Our drone's camera looks down through a round glass, 50 mm across and 2 mm thick. One part should hold that glass and carry the camera's mount. Datum: the lens axis, y aft, z up from the camera's base.

The belly has a 44 mm hole on the axis. Its inner face is about 34 mm below the datum in the middle and rises to the sides. Bay walls stand at x ±50. The lens ends at z -22 and may sink by 4 mm on its mount. The mount rests on four 12 mm rubber bushes whose lower faces are at z -7, at x ±39 and y -22 and 26. An M3 screw comes down through each.

The payload is up to 0.6 kg. A landing on firm ground at 122 g presses it down with 720 N, and the catapult pushes it aft with 133 N. We make 100 aircraft a year.

Glass seat and camera posts belong in one piece, because then the lens keeps its distance to the glass. The underside must follow a curved belly, so I print it in PA12 powder, and bond it to belly and walls.

The ring is 56 mm across. The glass lies in a 52 mm recess at z -30, on a shoulder round the 44 mm opening. Its upper face is then about 6 mm below the lens, more than the 4 mm of travel.

Four 9 mm posts rise to z -7 and widen to 12 mm under the bushes. Each has a 4 mm hole for a threaded insert. That leaves 51 mm² for 180 N, or 3.5 MPa.

Against the push of the launch, webs 3 mm thick tie each post to the ring and to the nearest bay wall. The wall webs reach to 4 mm under the post's top.

CAD program (FreeCAD, mm):

```python
"""Window ring. Holds the glass on the belly, and carries the camera on four posts that are webbed to the bay walls.
The lens axis stands at x = 0, y = 130 here, so y is 130 mm more than in the brief; z is the same."""

import math
import FreeCAD as App
import Part
from FreeCAD import Vector

STATIONS = (0.02, 0.08, 0.18, 0.32, 0.5, 0.7, 0.87)
BODY_LINES = [
    (0, 15, 612, (18, 41.5, 63, 71.5, 61, 39, 17.5), (13, 25, 34, 39, 37, 29, 17.5)),
    (30, 25, 612, (16, 36.5, 57, 65.5, 57, 37.5, 17), (12, 23.5, 32.5, 37.5, 36, 29, 17.5)),
    (60, 51, 609, (12, 27, 42, 51, 49.5, 33.5, 15), (9.5, 19, 28, 33, 33, 29, 17.5)),
    (100, 101, 600, (9, 19.5, 30, 37.5, 38, 27, 12), (7.5, 14.5, 21, 26.5, 31, 29, 18.5)),
    (150, 158, 591, (8, 16.5, 24, 28, 27, 19, 9), (6.5, 12.5, 18, 22, 27.5, 26.5, 17)),
    (222, 213, 578, (7.5, 15, 20.5, 22, 19.5, 13.5, 7), (6.5, 12, 16.5, 18.5, 17, 12, 6)),
]
ROOT_X = BODY_LINES[-1][0]
WING_LINES = [(ROOT_X, 213, 0, 578, 0, 1), (492, 350, 1, 591, 2, 0.66), (1078, 648, 6, 794, 15, 0.4)]
KINK_X = WING_LINES[1][0]
SKIN = 0.8
SEAM = 0.08  # half of the bond line between two skins
GLUE = 0.15  # bond line between a skin and what lies in it
UNDER = SKIN + GLUE  # depth at which frames and ledges begin
PLY, THICK_PLY = 2, 3
SLIP = 0.2  # play of a bonded tube or tab in a cut hole
WALL_X = 51
CAMERA_Y = 130
CAMERA_Z = 0
WINDOW, WINDOW_HOLE, WINDOW_Z = (50, 2), 44, -30
CAMERA_DAMPERS = (39, 108, 156)
GEL_BUSH = (12, 4)


def curve(knots, values, start=None, end=None):
    """The cubic spline through values, as a function; start and end are its slopes there, or None for a free end."""
    n, h = len(knots) - 1, [b - a for a, b in zip(knots, knots[1:])]
    rate = [(b - a) / d for a, b, d in zip(values, values[1:], h)]
    rows = [[0, 2, 1, 3 * rate[0]] if start is None else [0, 1, 0, start]]
    rows += [[h[i], 2 * (h[i - 1] + h[i]), h[i - 1], 3 * (h[i] * rate[i - 1] + h[i - 1] * rate[i])] for i in range(1, n)]
    rows += [[1, 2, 0, 3 * rate[-1]] if end is None else [0, 1, 0, end]]
    for above, row in zip(rows, rows[1:]):
        f = row[0] / above[1]
        row[1], row[3] = row[1] - f * above[2], row[3] - f * above[3]
    slope = [0] * (n + 2)
    for i in range(n, -1, -1):
        slope[i] = (rows[i][3] - rows[i][2] * slope[i + 1]) / rows[i][1]

    def value(at):
        i = sum(knot <= at for knot in knots[1:-1])
        t = (at - knots[i]) / h[i]
        return values[i] + h[i] * t * (slope[i] + t * (3 * rate[i] - 2 * slope[i] - slope[i + 1] + t * (slope[i] + slope[i + 1] - 2 * rate[i])))

    return value


def steps(a, b, count):
    return [a + (b - a) * k / count for k in range(count + 1)]


def across(column, end=None):
    return curve([row[0] for row in BODY_LINES], [column(row) for row in BODY_LINES], 0, end)


SWEEP = (WING_LINES[1][1] - WING_LINES[0][1]) / (KINK_X - ROOT_X)
BODY_FRONT, BODY_REAR = across(lambda row: row[1], SWEEP), across(lambda row: row[2])
BODY_HEIGHTS = [across(lambda row: row[4][k]) for k in range(len(STATIONS))]  # of the belly


def aerofoil(x):
    """Leading edge, trailing edge (y each) and half thickness over the root of the chord fraction, at x."""
    heights = [h(x) for h in BODY_HEIGHTS]
    return BODY_FRONT(x), BODY_REAR(x), curve([0, *map(math.sqrt, STATIONS), 1], [SEAM, *heights, SEAM + SKIN])


def surface(x, t):
    """The outside of the belly at x, where t runs from 0 at the leading edge to 1 at the trailing edge."""
    y0, y1, half = aerofoil(abs(x))
    return Vector(x, y0 + (y1 - y0) * t * t, -half(t))


def inward(x, t, depth):
    """The point that lies depth under the outside."""
    span, chord = surface(x + 0.01, t) - surface(x - 0.01, t), surface(x, t + 1e-4) - surface(x, t - 1e-4)
    return surface(x, t) + span.cross(chord).normalize() * depth


def height(x, y, depth):
    """z over (x, y) of the surface that lies depth under the outside."""
    u, v = x, y
    for _ in range(6):
        y0, y1, _half = aerofoil(abs(u))
        point = inward(u, math.sqrt(max(v - y0, 0) / (y1 - y0)), depth)
        u, v = u + x - point.x, v + y - point.y
    return point.z


def spline(points):
    c = Part.BSplineCurve()
    c.interpolate(Points=points, Parameters=[float(k) for k in range(len(points))])
    return c.toShape()


def ring(top, bottom):
    """A closed wire: a spline through each run of points, and lines from one run to the next."""
    return Part.Wire([
        spline(top),
        Part.LineSegment(top[-1], bottom[0]).toShape(),
        spline(bottom),
        Part.LineSegment(bottom[-1], top[0]).toShape(),
    ])


def layer(area, depth, bottom):
    """The solid over area (x0, x1, y0, y1) between the surface that lies depth under the belly skin and the height bottom."""
    xs, ys = (steps(a, b, max(round((b - a) / 9), 5)) for a, b in (area[:2], area[2:]))
    sections = []
    for x in xs:
        upper = [Vector(x, y, height(x, y, depth)) for y in ys]
        lower = [Vector(x, y, bottom) for y in reversed(ys)]
        sections.append(ring(upper, lower))
    return Part.makeLoft(sections, True, False, False, 8)


def block(x0, x1, y0, y1, z0, z1):
    return Part.makeBox(x1 - x0, y1 - y0, z1 - z0, Vector(x0, y0, z0))


def rod(d, start, way, length):
    return Part.makeCylinder(d / 2, length, Vector(*start), Vector(*way))


DAMPER_Z = CAMERA_Z - THICK_PLY - GEL_BUSH[1]


def standing(a, b, plate):
    """Places an upright plate on the line from a to b in plan: its x runs along that line."""
    angle = math.degrees(math.atan2(b[1] - a[1], b[0] - a[0]))
    return plate.rotated(Vector(0, 0, 0), Vector(0, 0, 1), angle).translated(Vector(a[0], a[1], 0))


BAY_W = 2 * WALL_X - PLY - SLIP  # of the plates between the bay walls


def camera_dampers():
    return [(s * CAMERA_DAMPERS[0], y) for s in (-1, 1) for y in CAMERA_DAMPERS[1:]]


body = rod(WINDOW[0] + 6, (0, CAMERA_Y, -45), (0, 0, 1), 45 + WINDOW_Z + WINDOW[1])
posts, holes = [], []
for x, y in camera_dampers():
    posts += [rod(9, (x, y, -45), (0, 0, 1), 44 + DAMPER_Z), rod(GEL_BUSH[0], (x, y, DAMPER_Z), (0, 0, -1), 2)]
    web = block(WINDOW[0] / 2 + 1, math.hypot(x, y - CAMERA_Y), -1.5, 1.5, -45, WINDOW_Z + 7)
    posts.append(standing((0, CAMERA_Y), (x, y), web))
    posts.append(block(*sorted((x, math.copysign(BAY_W / 2, x))), y - 1.5, y + 1.5, -45, DAMPER_Z - 4))
    holes.append(rod(4, (x, y, DAMPER_Z), (0, 0, -1), 6))
body = body.multiFuse(posts).removeSplitter()

holes.append(rod(WINDOW_HOLE, (0, CAMERA_Y, -50), (0, 0, 1), 30))
holes.append(rod(WINDOW[0] + 2, (0, CAMERA_Y, WINDOW_Z), (0, 0, 1), 10))
holes.append(layer((-WALL_X - 1, WALL_X + 1, CAMERA_Y - 36, CAMERA_Y + 36), UNDER, -60))
for hole in holes:
    body = body.cut(hole)

result = body.removeSplitter()
Part.show(result)
```
